- Carries a robot's circuit boards, a lidar stand and a light bracket above its battery.
- Datum: middle of the front post row; x sideways, y back, in mm.
- Four M4 posts: (±108, 0) and (±112, 168).
- M3 board fixings: x 0 and ±87.5 at y 112.5 and 175.5; x -111.5 and -36.5 at y 14.5 and 97.5; x 46 and 104 at y 37.5 and 86.5.
- M4 screws from below for the light bracket at (±70, -7) and the lidar stand at (±16, 29).
- Room: x ±129, y from -31 (sonars in the cover) to 194 (screw heads on the mast). The battery strap lies 14 mm below.
- Load: under 1 kg of boards, and 50 N pressed down on the lidar at (0, 48).
- Inside a closed cover, indoors.
- 600 a year.

The shelf is mostly a hole pattern, so it is laser-cut from one sheet, with all holes in the same cut. Aluminium 5052 bends without cracking and needs no coating indoors. The sheet is 1.52 mm thick and 248 x 206 mm in plan.

The left and right edges are bent up 12 mm. The rims stiffen the sheet from front to back and guard the board edges; the ends stay open for cables. The 14 board fixings are 4.2 mm holes for self-clinching M3 standoffs. The posts and brackets get 4.5 mm clearance holes.

The lidar press is the hard case, because no rim runs across the 216 mm between the front posts. Counting a strip 100 mm wide, 50 N gives 2.7 N m and about 70 MPa, well under yield. The same strip would sag about 5 mm. That stays clear of the strap 14 mm below, but it should be tested.

The part in build123d (millimetres):

```python
"""Shelf. The origin lies on the ground under the robot, 132 behind the middle of the front post row and 154.36 below the shelf's underside."""

from build123d import *

PLATE = 2.66
SHEET = 1.52
CLEAR = {2.2: 2.7, 2.5: 2.7, 2.9: 3.4, 3: 3.4, 4: 4.5, 4.2: 4.8, 5: 5.3, 6: 6.6, 8: 9}  # clearance holes
STANDOFF_HOLE = 4.2
CASTOR_H = 79
BALLAST = (290, 69.85, 12.7)
CHASSIS_Z = CASTOR_H + BALLAST[2]
FLOOR_Z = CHASSIS_Z + PLATE
POSTS, POST_H = [(-108, -132), (108, -132), (-112, 36), (112, 36)], 60
SHELF_Z = FLOOR_Z + POST_H
SHELF_TOP = SHELF_Z + SHEET
SHELF_X, SHELF_Y, SHELF_RIM = 124, (-154, 52), 12
LIGHT_SCREWS = [(-70, -139), (70, -139)]
STAND_SCREWS = [(-16, -103), (16, -103)]
POWER_HOLES = [(x, y) for x in (-87.5, 0, 87.5) for y in (-31.5, 31.5)]
POWER_AT = (0, 12)
CONTROL_HOLES = (75, 83)
CONTROL_AT = (-74, -76)
COMPUTER_HOLES = (58, 49)
COMPUTER_AT = (75, -70)


def grid(pitch, at=(0, 0)):
    """The four corners of a hole pattern."""
    return [(at[0] + i * pitch[0] / 2, at[1] + j * pitch[1] / 2) for i in (-1, 1) for j in (-1, 1)]


def strip(plane, path, thickness):
    """The section of a bent sheet: path is its right-hand face, and the inside radii equal the thickness."""
    points = [Vector(*p) for p in path]
    ways = [(b - a).normalized() for a, b in zip(points, points[1:])]
    lefts = [Vector(-w.Y, w.X) for w in ways]
    mitres = [lefts[0], *((a + b) / (1 + a.dot(b)) for a, b in zip(lefts, lefts[1:])), lefts[-1]]
    other = [p + m * thickness for p, m in zip(points, mitres)]
    with BuildSketch(plane) as section:
        Polygon(*points, *other[::-1], align=None)
        for p, q, a, b in zip(points[1:], other[1:], ways, ways[1:]):
            inner, outer = (q, p) if a.cross(b).Z > 0 else (p, q)
            fillet(section.vertices().sort_by_distance(inner)[0], thickness)
            fillet(section.vertices().sort_by_distance(outer)[0], 2 * thickness)
    return section.sketch


def holes(places, d, z, depth):
    """Plain holes that go down from z."""
    return [Solid.make_cylinder(d / 2, depth, Plane((x, y, z), z_dir=(0, 0, -1))) for x, y in places]


SHELF_POSTS = [(POWER_AT[0] + x, POWER_AT[1] + y) for x, y in POWER_HOLES] + grid(CONTROL_HOLES, CONTROL_AT) + grid(COMPUTER_HOLES, COMPUTER_AT)

top = SHELF_Z + SHELF_RIM
with BuildPart() as shelf:
    section = [(-SHELF_X, top), (-SHELF_X, SHELF_Z), (SHELF_X, SHELF_Z), (SHELF_X, top)]
    extrude(strip(Plane.XZ.offset(-SHELF_Y[0]), section, SHEET), SHELF_Y[1] - SHELF_Y[0], dir=(0, 1, 0))
    add(holes(POSTS + LIGHT_SCREWS + STAND_SCREWS, CLEAR[4], SHELF_TOP, SHEET) + holes(SHELF_POSTS, STANDOFF_HOLE, SHELF_TOP, SHEET), mode=Mode.SUBTRACT)

result = shelf.part
```
